You have the visible outer half of a toy puppy's floppy right ear. The back half carries the pivot and is someone else's. Datum: the pivot, with y toward the ear's root and z outward along the pivot.

The halves meet on a plane through the pivot that leans 10° about x, so that the tip lies nearer the head. The shared outline is a rounded flap about 50 mm wide, from y 14 to y -59. The back has a lip 1.5 mm high, set in 1.1 mm from the outline, with a melting ridge 0.5 mm high on it. The joint must be permanent, without screws.

An oval film label, 35 × 24 mm and 0.2 mm thick, goes on the face, centred at y -35. It has a notch of 1.6 mm radius in its edge, 4 mm to the +x side and toward the tip. The left ear's label has its notch toward the root instead, and must not fit here.

A child may pull the ear outward with 90 N. 150,000 a year.

A hollow ABS shell with a wall of about 2.2 mm keeps the ear light enough to swing by its own weight. It parts on the slanted seam.

For a permanent joint the rim has a rebate that swallows the back's lip. It is 1.7 mm deep, while lip and ridge together stand 2.0 mm, so ultrasonic welding melts 0.3 mm of the ridge and the seam closes flush. The weld runs about 185 mm round the ear. Even at 0.4 mm width, 90 N pulls on it with only about 1.2 MPa on average.

The outside is domed at its edges and flattened on top, because film will not lie on a double curve. The flat leans with the seam. An oval recess in it, 0.5 mm deep in the middle and 0.3 mm larger all round than the label, keeps fingernails off the film's edge. The ends of the oval set the height of the main lobe. With 10.5 mm under the same flat, the dome has already dropped to the recess's floor there, and the last 1.5 mm of film stands proud, by about 0.2 mm at its edge. The lobe is therefore 12 mm high, which leaves the recess about 0.4 mm deep at the ends. The recess's walls run along z, not square to the flat: square walls undercut the mould's draw toward the root by 0.5 × tan 10° = 0.09 mm. A small pip of 1.3 mm radius at the recess's edge fits this label's notch and blocks the other ear's.

The part in CadQuery (millimetres):

```python
"""Right ear."""

import math
import cadquery as cq

EAR_CONE = 10
WALL = 2.2
SKIN_DRAFT = 1.5
LIP = 1.5  # the height of the lip behind any seam
GAP = 0.3
LABEL_DEPTH = 0.5


def lobe(x, y, a, b, above, n=2, blend=6):
    """A rounded mass on a parting plane: centre, half axes and fullness n of its outline, and its (height, depth of the cap, fullness of the cap).
    blend is the width of the fillet to the masses before it."""
    top, cap, m = above
    return x, y, a, b, n, blend, top, min(cap, top - LIP), m


EAR = [
    lobe(0, -33, 25, 26, (12, 10, 2.2), n=2.3),  # so far above the flat that the label's recess keeps its depth at both ends
    lobe(0, -17, 18, 20, (6, 6, 2.2), blend=12),
    lobe(0, -1, 13.5, 15, (5, 5, 2.2), blend=12),
]
EAR_FLAT, EAR_LABEL = 9, (0, -35, 17.5, 12)  # label: x, y, a, b
LABEL_PIP, LABEL_PIP_X = 2.6, 4  # a pip at the edge of the recess takes only its own label


def rounded_max(a, b, blend):
    return max(a, b) + max(1 - abs(a - b) / blend, 0) ** 3 * blend / 6


def sculpt(lobes, trims=()):
    """The blended lobes above their parting plane, with draft: gives the distance outside them at x, y and height h.
    trims: (distance, blend) of what is shaved off."""
    slope = math.tan(math.radians(SKIN_DRAFT))

    def outside(x, y, h):
        gap = None
        for cx, cy, a, b, n, blend, top, cap, m in lobes:
            u, v, w = abs(x - cx) / a + 1e-9, abs(y - cy) / b + 1e-9, max(h - top + cap, 0) / cap + 1e-9
            r = (u**n + v**n) ** (1 / n)
            q = (r**m + w**m) ** (1 / m)
            d = (q - 1) / math.hypot((r / q) ** (m - 1) * math.hypot((u / r) ** (n - 1) / a, (v / r) ** (n - 1) / b), (w / q) ** (m - 1) / cap)
            gap = d if gap is None or d < gap - blend else gap if d > gap + blend else -rounded_max(-gap, -d, blend)
        for trim, blend in trims:
            gap = rounded_max(gap, trim(x, y, h), blend)
        return gap + slope * h

    return outside


def crossing(distance, start=0.0):
    """Walks out from inside to where the distance is nil."""
    low = start
    while distance(low + 2) < 0:
        low += 2
    high = low + 2
    for _ in range(16):
        middle = (low + high) / 2
        low, high = (middle, high) if distance(middle) < 0 else (low, middle)
    return low


def height(form, x, y, inset=0.0):
    return crossing(lambda h: form(x, y, h) + inset)


def spaced(line, count, weight):
    """count + 1 places along a line of points, closer where it turns."""
    ways = [math.atan2(b[1] - a[1], b[0] - a[0]) for a, b in zip(line, line[1:])]
    turns = [0, *(abs((b - a + math.pi) % math.tau - math.pi) for a, b in zip(ways, ways[1:])), 0]
    for _ in range(12):
        turns = [(a + 2 * b + c) / 4 for a, b, c in zip([turns[0], *turns], turns, [*turns[1:], turns[-1]])]
    run = [0]
    for a, b, turn in zip(line, line[1:], turns):
        run.append(run[-1] + math.dist(a, b) + weight * turn)
    places = []
    for k in range(count + 1):
        s = run[-1] * k / count
        i = min(sum(way <= s for way in run), len(run) - 1) - 1
        places.append(tuple(p + (q - p) * (s - run[i]) / (run[i + 1] - run[i]) for p, q in zip(line[i], line[i + 1])))
    return places


def rim(form, centre, inset, count, h=0.0):
    """Angle and radius of points round a form's outline."""

    def radius(t, start=0.0):
        return crossing(lambda r: form(centre[0] + r * math.cos(t), centre[1] + r * math.sin(t), h) + inset, start)

    line = []
    for k in range(301):
        t = math.tau * (k / 300 - 0.25)
        r = radius(t)
        line.append((r * math.cos(t), r * math.sin(t)))
    points = []
    for x, y in spaced(line, count, 6)[:-1]:
        t = math.atan2(y, x)
        points.append((t, radius(t, math.hypot(x, y) - 4)))
    return points


def loop(points, shear=0.0):
    """A smooth ring through the points. Its ends meet at a fifth of a degree, so that a loft keeps its rings in step."""
    p = [cq.Vector(*point) for point in points]
    way = (p[1] - p[-1]) * (2 / 3) - (p[2] - p[-2]) * (1 / 12)
    turned = way + cq.Vector(0, -shear, 1).normalized().cross(way) * math.tan(math.radians(0.2))
    edge = cq.Edge.makeSpline([*p, p[0]], tangents=[turned, way], parameters=[float(k) for k in range(len(p) + 1)], scale=False)
    return cq.Wire.assembleEdges([edge])


def skin(form, centre, inset=0.0, start=0.0, grid=(64, 24), shear=0.0):
    """The solid under a form, lofted through rings from its rim at height start to a tiny one at its crown. inset gives the room inside a wall.
    grid: points on a ring, rings."""
    columns, top = [], height(form, *centre, inset)

    def place(x, y, h):
        return x, y, shear * y + h

    for t, r in rim(form, centre, inset, grid[0], start):

        def across(r, h):
            return form(centre[0] + r * math.cos(t), centre[1] + r * math.sin(t), h) + inset

        line, step = [(r, start)], min(1.0, r / 20)
        while line[-1][0] > 1.5 * step:
            r, h = line[-1]
            d = across(r, h)
            dr, dh = (across(r + 0.01, h) - d) * 100, (across(r, h + 0.01) - d) * 100
            size = math.hypot(dr, dh)
            r, h = r - step * dh / size, h + step * dr / size
            d = across(r, h) / size**2
            line.append((r - d * dr, h - d * dh))
        for k in range(1, len(line)):  # no undercut
            line[k] = min(line[k][0], line[k - 1][0] - 0.02 * (line[k][1] - line[k - 1][1])), line[k][1]
        columns.append([place(centre[0] + r * math.cos(t), centre[1] + r * math.sin(t), h) for r, h in spaced([*line, (0, top)], grid[1], 5)[:-1]])
    crown = place(*centre, top)
    tip = [tuple(c + (p - c) / 100 for c, p in zip(crown, column[-1])) for column in columns]
    return cq.Solid.makeLoft([loop(ring, shear) for ring in [*zip(*columns), tip]])


def outline(form, centre, inset, z, shear=0.0, count=96):
    points = [(centre[0] + r * math.cos(t), centre[1] + r * math.sin(t)) for t, r in rim(form, centre, inset, count)]
    return loop([(x, y, z + shear * y) for x, y in points], shear)


def half(form, centre, grid, shear=0.0, wall=WALL - 0.05):
    """A half shell with the rebate for a lip."""
    room = skin(form, centre, wall, -1, grid, shear)
    rebate = cq.Solid.extrudeLinear(
        cq.Face.makeFromWires(
            outline(form, centre, WALL / 2 - 0.08, -1, shear, grid[0]),
            [outline(form, centre, WALL + 0.9, -1, shear, grid[0])],
        ),
        cq.Vector(0, 0, LIP + 1.2),
    )
    return cq.Workplane(obj=skin(form, centre, 0, 0, grid, shear)).cut(rebate).cut(room)


EAR_SHEAR = math.tan(math.radians(EAR_CONE))
EAR_CENTRE = (0, -26)
EAR_FORM = sculpt(EAR, [(lambda x, y, h: h - EAR_FLAT, 2)])
EAR_LABEL_AT = cq.Workplane(
    cq.Plane(
        origin=(0, EAR_LABEL[1], EAR_FLAT - 0.25 - LABEL_DEPTH + EAR_SHEAR * EAR_LABEL[1]),
        xDir=(1, 0, 0),
        normal=(0, -EAR_SHEAR, 1),
    )
)

s = -1

label = cq.Face.makeFromWires(EAR_LABEL_AT.ellipse(EAR_LABEL[2] + GAP, EAR_LABEL[3] + GAP).val())
label_pip = cq.Face.makeFromWires(EAR_LABEL_AT.moveTo(LABEL_PIP_X, s * EAR_LABEL[3]).circle(LABEL_PIP / 2).val())
recess = cq.Solid.extrudeLinear(label.cut(label_pip).Faces()[0], cq.Vector(0, 0, 3))  # along z, as the mould draws

result = half(EAR_FORM, EAR_CENTRE, (48, 24), EAR_SHEAR).cut(recess)
```
